Shaft for the female rotor of a screw compressor, 13,700 rpm. Stations are in mm from the rear face of the front bearing, rearward positive:

- -37.5 to -14.5: timing wheel, bore tapered 1:10, 19.9 mm wide at -14.5 and narrowing forward. It is set at any angle, then drawn on by an M8 screw and washer against a 0.5 shim at -14.5 to -14.
- -14 to 0: ball bearing, bore 20. A 0.5 shim follows it.
- 0.5 to 7.5: seal for a 25 mm shaft.
- 10.15 to 245.45: aluminium rotor, bore 25 H6, shrunk on; it must hold at 120 °C.
- 247 to 256: ball bearing, bore 15.

Air pressure pushes across the rotor with up to 0.8 bar x 85 x 235 mm = 1,600 N. Oil at the front, air at the rear. We build 4,000 a year.

Four seats with fits of hundredths have to run true to each other, so the shaft is turned from 16MnCr5, case-hardened and ground between centres. Both ends have 60° centre holes for that, and the front one leads into the M8 thread, 20 mm deep.

The rotor's seat is 25.06 h5. That is 0.038 to 0.060 mm tight, and heat to 120 °C takes 0.029. A knurled band, 30 mm long, drives the rotor when the grip eases. Ahead of it the shaft drops to a plain 25 mm, which is the seal's track. Bearing journals are 20.01 and 15.01, lightly tight. Apart from the two reliefs, every step gets smaller toward its end, so each part passes freely to its place.

Both bearing journals meet their shoulders in a turned relief, 2 mm long and 0.3 mm deep. In a plain corner a grinding wheel leaves a radius of some 0.3 mm, which would hold the front shim off its shoulder and leave the rear bearing, whose own corner may be as small as 0.3 mm, nothing to spare. The relief's own corner radius is at most 0.3 mm, so it doesn't rise above the journal.

The front taper is 0.02 mm larger than the wheel's bore, so the screw draws the wheel up by 0.2 mm to grip. The shaft ends 1 mm inside the wheel, so that the washer presses on the wheel.

Bending is mild: 1,600 x (258.5/4 - 235/8) = 56 N·m, or 37 MPa in 25 mm.

The part in CadQuery (millimetres):

```python
"""Female shaft, with Z rearward along its axis. The front bearing's rear face is at Z = -1, so a station in the brief is Z + 1."""

import math
import cadquery as cq

PITCH = {5: 0.8, 6: 1, 8: 1.25, 12: 1.5, 14: 1.5, 18: 1.5}
TAP_DRILL = {5: 4.2, 6: 5, 8: 6.8, 12: 10.5, 14: 12.5, 18: 16.5}
FRONT_X = 9
REAR_X = 245
SHRINK_FIT = 0.06
SHAFT_D, JOURNAL_D = 25, 20
KNURL_X = (FRONT_X + 3, FRONT_X + 33)  # this band, knurled but drawn plain here, drives the rotor when heat eases the shrink fit
HUB_L = 9
WHEEL_W = 14
TAPER, TIMING_BORE, TIMING_TIGHT = 1 / 10, 19.9, 0.02  # the female's wheel has no key: it is turned until the lobes' gaps are even, then drawn up its taper to the shim
SEAT_X = -1
TAIL_SEAT_X = REAR_X + 1
ROTOR_BEARING = (20, 47, 14)
TAIL_BEARING = (15, 32, 9)
SNUG = 0.01
SHIM_T = 0.5  # DIN 988, picked at assembly: they set the rotor's end gap and the timing wheel's grip
SHAFT_END_X = TAIL_SEAT_X + TAIL_BEARING[2]
SHIM_X = SEAT_X - ROTOR_BEARING[2]
GEAR_X = SHIM_X - SHIM_T - HUB_L
FEMALE_END_X = GEAR_X - WHEEL_W + 1
GEAR_THREAD = (8, 20)
CENTRE_LIP = 1.5
CENTRE_D = 4
RELIEF_L, RELIEF_DEPTH = 2, 0.3  # turned where the bearing journals meet their shoulders, for the grinding wheel to run out; the corner's radius is the depth, and no more


def timing_radius(x):
    """Of the timing wheel's bore."""
    return (TIMING_BORE + TAPER * (x - GEAR_X - HUB_L)) / 2


JOURNAL_R, ROTOR_SEAT_R, TAIL_JOURNAL_R, SHOULDER_X = (JOURNAL_D + SNUG) / 2, (SHAFT_D + SHRINK_FIT) / 2, (TAIL_BEARING[0] + SNUG) / 2, SEAT_X + SHIM_T
FEMALE_END = [*[(timing_radius(x) + TIMING_TIGHT / 2, x) for x in (FEMALE_END_X, SHIM_X)], (JOURNAL_R, SHIM_X + 0.5)]
SHAFT_FRONT = [(JOURNAL_R, SHOULDER_X), (SHAFT_D / 2 - 0.5, SHOULDER_X), (SHAFT_D / 2, SHOULDER_X + 1), (SHAFT_D / 2, FRONT_X + 1), (ROTOR_SEAT_R, KNURL_X[0])]
SHAFT_REAR = [(ROTOR_SEAT_R, REAR_X - 3), (TAIL_JOURNAL_R + 2.5, TAIL_SEAT_X), (TAIL_JOURNAL_R, TAIL_SEAT_X)]
TAIL_END = [(TAIL_JOURNAL_R, SHAFT_END_X - 1), (TAIL_JOURNAL_R - 0.5, SHAFT_END_X)]
FRONT_RELIEF = [(JOURNAL_R, SHOULDER_X - RELIEF_L), *[(JOURNAL_R - RELIEF_DEPTH, x) for x in (SHOULDER_X - RELIEF_L + RELIEF_DEPTH, SHOULDER_X - RELIEF_DEPTH)]]
TAIL_RELIEF = [*[(TAIL_JOURNAL_R - RELIEF_DEPTH, x) for x in (TAIL_SEAT_X + RELIEF_DEPTH, TAIL_SEAT_X + RELIEF_L - RELIEF_DEPTH)], (TAIL_JOURNAL_R, TAIL_SEAT_X + RELIEF_L)]
# The 60 degree centre on which a shaft is ground.
TAIL_CENTRE = [(CENTRE_D / 2, SHAFT_END_X), (0, SHAFT_END_X - CENTRE_D / 2 * math.sqrt(3))]

shaft = (
    cq.Workplane("XZ")
    .polyline([(0, FEMALE_END_X), *FEMALE_END, *FRONT_RELIEF])
    .tangentArcPoint(SHAFT_FRONT[0], relative=False)
    .polyline([*SHAFT_FRONT, *SHAFT_REAR])
    .tangentArcPoint(TAIL_RELIEF[0], relative=False)
    .polyline([*TAIL_RELIEF, *TAIL_END, *TAIL_CENTRE])
    .close()
    .revolve(360, (0, 0), (0, 1))
)

# A thread with its 60 degree centre, and its tap drill two pitches deeper.
thread_d, thread_l = GEAR_THREAD
result = (
    shaft.faces("<Z").workplane(origin=(0, 0, 0))
    .hole(TAP_DRILL[thread_d], thread_l + 2 * PITCH[thread_d])
    .faces("<Z").workplane(origin=(0, 0, 0))
    .cskHole(thread_d, thread_d + CENTRE_LIP, 60, thread_l)
)
```
